One clamp must hold any single bare conductor from 4 to 15 mm in diameter against a flat terminal, 30 mm wide, on an outdoor fuse cutout. The conductor lies along the terminal, beside an M8 bolt that stands at least 34 mm out of it on the centre line. A 16 mm washer, a spring washer and a nut take up 10.4 mm of that length. The nut is tightened to 20 N m, roughly 12.5 kN of pull. Copper and aluminium conductors, rain and salt are all to be expected. Each cutout has two terminals, so the need is 40,000 a year.

One groove cannot grip both 4 and 15 mm well, so there are two: radius 4 for conductors up to 7.5 mm and radius 7.5 for the rest, one on each side of the bolt. With one conductor in place, the clamp rocks on the terminal, by up to about 17°. The back is therefore a 16 mm arc centred on the sole, which keeps the washer square, and the bolt's slot flares upward.

The largest conductor lies 13 mm from the bolt and the terminal's far edge 15, so it takes 12.5 × 15 / 28 = 6.7 kN. That bends the clamp with 87 N m at the slot, about 160 MPa, near the limit for cast aluminium bronze. Hence a solid block 16 mm high, with no hollows. Rocked fully, it still leaves thread beyond the nut.

Investment casting forms grooves, slot and the 8° end tapers together. Tin plating suits both conductor metals.

The part in FreeCAD (millimetres):

```python
"""Terminal clamp."""

import FreeCAD as App
import Part
from FreeCAD import Vector
from math import cos, radians, tan

CORNER_R = 3
TAB_W = 30
CLAMP_L = 24
CLAMP_H = 16
CLAMP_TAPER = 8
GROOVES = (-8.5, 4), (13, 7.5)  # y and radius: conductors of 4 to 7.5 and of 7.5 to 15
CLAMP_SIDES, CLAMP_SLOT, GRIP, ROCK = (-16.5, 23.5), 13, 0.5, 17  # on one conductor the clamp rocks on its sole; the large groove's lip passes the tab
SQUARE_HOLE = 9


def prism(points, direction):
    return Part.Face(Part.makePolygon(points + points[:1])).extrude(direction)


ridge, slope = CLAMP_H / cos(radians(ROCK)), tan(radians(ROCK))
left, right = CLAMP_SIDES

# a round back, on which the washer lies square however the clamp rocks
section = [(left, 0), (right, 0), (right, ridge - right * slope), (0, ridge), (left, ridge + left * slope)]
clamp = prism([Vector(-CLAMP_L, y, z) for y, z in section], Vector(2 * CLAMP_L, 0, 0))
corners = [e for e in clamp.Edges if abs(e.CenterOfMass.x) < 1 and 1 < e.CenterOfMass.z < CLAMP_H]
clamp = clamp.makeFillet(CORNER_R, corners)
back = [e for e in clamp.Edges if abs(e.CenterOfMass.x) < 1 and e.CenterOfMass.z > CLAMP_H]
clamp = clamp.makeFillet(CLAMP_H, back)
for y, radius in GROOVES:
    clamp = clamp.cut(Part.makeCylinder(radius, 2 * CLAMP_L, Vector(-CLAMP_L, y, -GRIP), Vector(1, 0, 0)))

bottom = CLAMP_L / 2
top = bottom - 2 * CLAMP_H * tan(radians(CLAMP_TAPER))
taper = [(-bottom, 0), (bottom, 0), (top, 2 * CLAMP_H), (-top, 2 * CLAMP_H)]
clamp = clamp.common(prism([Vector(x, -TAB_W, z) for x, z in taper], Vector(0, 2 * TAB_W, 0)))

# the bolt's slot opens into both grooves, and flares so that the clamp can rock
side = CLAMP_SLOT / 2
flare = SQUARE_HOLE / 2 + ridge * slope
flare_z = (CLAMP_SLOT - SQUARE_HOLE) / 2 / slope
slot = [(-side, 0), (side, 0), (side, flare_z), (flare, ridge), (-flare, ridge), (-side, flare_z)]
clamp = clamp.cut(prism([Vector(-SQUARE_HOLE / 2, y, z) for y, z in slot], Vector(SQUARE_HOLE, 0, 0)))

result = clamp.removeSplitter()
Part.show(result)
```
